Two of these close a satellite's propellant tank, one below and one above a flat ring. The datum is the centre of the open edge, with the pole on the axis.

- The titanium ring lies against the open edge: 288 mm inside, 340 mm outside, 3 mm thick.
- At the pole a titanium port enters with a 9.6 mm spigot; its 14 mm shoulder rests outside.
- Room: a 308 mm opening in the deck, and 164 mm from the edge plane to the nearest panel beyond the pole.
- The pair must hold at least 12 litres.
- Contents: hydrazine and nitrogen at up to 22 bar; a full load weighs 100 N.
- All joints must be permanent and leak-tight.
- Two a year.

A hemisphere carries pressure with the least wall, and 150 mm outside radius leaves 4 mm to the deck opening. Two of them hold 13.7 litres.

The wall is 1.5 mm: at 22 bar the stress is 2.2 x 149 / (2 x 1.5) = 109 MPa, about 2.5 times below the yield of grade 2 titanium. That grade also forms and welds well, and it matches the ring and port.

Spinning needs only one former for both domes, where a pressing tool would never pay. The wall thins as it is formed, so the blank starts thicker.

The edge is cut square at the equator and stands on the ring's face, 4.5 mm outside its bore, for a weld all round. The 10 mm pole hole leaves 0.2 mm round the spigot. The welds need a proof test.

The part in FreeCAD (millimetres):

```python
"""Tank dome."""

import FreeCAD as App
import Part
from FreeCAD import Vector

TANK_R = 150
TANK_T = 1.5
PORT_HOLE = 10

outer = Part.makeSphere(TANK_R, Vector(0, 0, 0), Vector(0, 0, 1), -90, 0, 360)
inner = Part.makeSphere(TANK_R - TANK_T)
port = Part.makeCylinder(PORT_HOLE / 2, 2 * TANK_R, Vector(0, 0, -2 * TANK_R))

piece = outer.cut(inner).cut(port)

result = piece
Part.show(result)
```
